A vertical ball screw lifts a welding boom and hangs from two bearings on top of the column. This part holds those bearings and carries the gearbox above them.

Heights are from the column's top plate, on the screw's axis:

- Plate: 22 mm thick, with a 60 mm bore and four M10 threads on a 120 mm circle, on the x and y axes.
- Bearings: two angular contact, 25 × 52 × 15 mm, stacked from height 10. The screw below them is 32 mm thick.
- A clamping ring, 78 mm outside, holds the outer rings with four M5 on a 66 mm circle at 45 degrees.
- A slotted nut, 38 mm across, sits at 40 to 49 and is tightened with a hook spanner from the side, before the clamping ring (46 mm inside, 6 mm thick) goes on over it.
- A spacer of 160 mm outside and 80 mm bore then stands at height 36 and must be centred. Four M8 screws at (±56, ±36) hold it and the gearbox.
- Load: 15 kN downward, 25 kN peak.
- Needed: 20 a year.

Everything here is round and must share one axis, so the housing is turned from S235, with the bearing seat and the upper collar cut in one chucking. The screw holes are then drilled in a jig.

A 59.9 mm spigot, 8 mm long, centres it in the plate. The neck is bored 44 mm, which clears the screw by 6 mm all round and leaves a shoulder under the outer ring. At peak load that shoulder sees 25 kN / 603 mm² = 41 MPa.

The 52 mm seat is 29.7 mm deep for 30 mm of bearings. They stand 0.3 mm proud, so the clamping ring presses on them and not on the housing.

The 160 mm flange ends at height 36. Only a 79.9 mm collar rises above it, to 39.7, and it centres the spacer. The nut stands wholly above, so a hook spanner reaches it all round.

M10 heads are sunk 11 mm to leave the top face flat. The M8 threads are 21 mm deep.

The model, in CadQuery:

```python
"""Lift bearing housing."""

import cadquery as cq

PITCH = {5: 0.8, 8: 1.25}  # ISO 261
CLEAR = {10: 11}  # ISO 273
SINK_D = {10: 18}  # DIN 974; one mm deeper than the head
LEAD_IN = 0.5
GAP = 0.1  # play of spigot and collar in their bores, on the diameter

# thrust bearings and their retainer
race, width = 52, 15
retainer_circle, retainer_m = 66, 5
BEARING_FLOOR = 10
NIP = 0.3  # the thrust bearings stand this far out of their seat, so that the retainer clamps them

# housing
d, h = 160, 36
spigot, chamber = 60, 80
m, hole_circle = 10, 120
top_m, top = 8, (56, 36)


def tap(body, m, depth):
    """A blind thread; its core hole goes three pitches deeper."""
    return body.cboreHole(round(m - PITCH[m], 1), m, depth, depth + 3 * PITCH[m])


ledge = BEARING_FLOOR + 2 * width - NIP
neck_r, race_r = (race - 8) / 2, race / 2
spigot_r, pilot_r = (spigot - GAP) / 2, (chamber - GAP) / 2

body = (
    cq.Workplane("XZ")
    .polyline([
        (neck_r, -8 + LEAD_IN), (neck_r + LEAD_IN, -8),
        (spigot_r - 1, -8), (spigot_r, -7),
        (spigot_r, 0),
        (d / 2 - 1, 0), (d / 2, 1),
        (d / 2, h - 1), (d / 2 - 1, h),
        (pilot_r, h),
        (pilot_r, ledge - LEAD_IN), (pilot_r - LEAD_IN, ledge),
        (race_r + LEAD_IN, ledge), (race_r, ledge - LEAD_IN),
        (race_r, BEARING_FLOOR),
        (neck_r, BEARING_FLOOR),
    ])
    .close()
    .revolve(360, (0, 0), (0, 1))
)

flange_top = cq.Workplane("XY", origin=(0, 0, h))
collar_top = cq.Workplane("XY", origin=(0, 0, ledge))

body = (
    body.copyWorkplane(flange_top)
    .polarArray(hole_circle / 2, 0, 360, 4)
    .cboreHole(CLEAR[m], SINK_D[m], m + 1)
)
body = tap(body.copyWorkplane(flange_top).rarray(2 * top[0], 2 * top[1], 2, 2), top_m, 2.5 * top_m + 1)
body = tap(body.copyWorkplane(collar_top).polarArray(retainer_circle / 2, 45, 360, 4), retainer_m, 12)

result = body
```
